Inside a power unit's mains compartment, an earth bar collects the protective conductors of the plug-in converters, and this piece carries it. The bar is brass, 124 × 12 × 12 mm and 0.15 kg, with M4 clearance holes 55 mm to each side of its middle. Its front face must lie 71 mm from the case's rear plane, centred in width and height, and its screws reach 6 mm beyond that face. The side walls are unpainted galvanised steel, and their inner faces are 434.6 mm apart. Each has 3.3 mm rivet holes 60, 62 and 60 mm from the rear plane, at heights of -10, 0 and +10 mm from the centre. Wires are fitted from the rear, with a screwdriver push of about 20 N. We need 2,000 a year, and the joint to the walls must conduct.

A plain cross strip is enough: 2 mm galvanised steel, 36 mm high, with a 24 mm flange at each end for three rivets. Bare zinc gives a conducting joint without masking.

The middle rivet hole stands 2 mm off the line of the others, as in the walls, so the strip cannot be riveted in with its flanges pointing forward.

Two M4 collars are drawn toward the front. The rear face stays flat for the bar, and the screws find 3.7 mm of thread in 2 mm sheet.

The strip is stiff against the bar's weight but soft against the screwdriver. With I = 36 × 2³ / 12 = 24 mm⁴, 20 N at the middle bends it 1.7 mm if the ends are rigid and 6.8 mm if they hinge. I accept that for wires fitted once, and save two long folds. Punching and folding suit the shape.

The part in FreeCAD (millimetres):

```python
"""Bracket, drawn flat: its front face lies on z = 0, which is 73 mm ahead of the case's rear plane.

z points to the rear, x up and y across the case, from the middle.
"""

import FreeCAD as App
import Part
from FreeCAD import Vector

T, THICK = 1.2, 2  # sheet gauges; the inside bend radius is one thickness
HALF = 220
COLLAR = 1.7  # height of a tapped collar
SUNK = 1.5
INSIDE = HALF - T - SUNK  # from the middle to a side wall's inner face, which is pressed inward by SUNK here
RIVET_HOLE = 3.3
WEB_AHEAD = 13
BRACKET_RIVETS = [(0, -10), (2, 0), (0, 10)]
BLOCK_FIX = 55
WIDTH = 36
FLANGE = 24
TAP = 4

EARTH_FIX = [(0, -BLOCK_FIX), (0, BLOCK_FIX)]


def rounded_block(half_length, bottom, radius):
    """A block up to the flanges' ends, with its two bottom edges along x rounded."""
    block = Part.makeBox(WIDTH, 2 * half_length, FLANGE - bottom, Vector(-WIDTH / 2, -half_length, bottom))
    edges = [
        e for e in block.Edges
        if abs(e.CenterOfMass.x) < 1e-4 and abs(e.CenterOfMass.z - bottom) < 1e-4
    ]
    return block.makeFillet(radius, edges)


# A folded sheet with a flange at each end
inner = rounded_block(INSIDE - THICK, THICK, THICK)
bracket = rounded_block(INSIDE, 0, 2 * THICK).cut(inner)

# Rivet holes through both flanges, at x and z
rivets = [
    Part.makeCylinder(RIVET_HOLE / 2, 2 * HALF, Vector(v, -HALF, WEB_AHEAD - dx), Vector(0, 1, 0))
    for dx, v in BRACKET_RIVETS
]
bracket = bracket.cut(rivets)

# Tapped collars, drawn down through the sheet
collars = [
    Part.makeCylinder((TAP + THICK) / 2, THICK + COLLAR, Vector(x, y, -COLLAR))
    for x, y in EARTH_FIX
]
holes = [
    Part.makeCylinder(TAP / 2, THICK + COLLAR, Vector(x, y, -COLLAR))
    for x, y in EARTH_FIX
]

result = bracket.multiFuse(collars).cut(holes).removeSplitter()
Part.show(result)
```
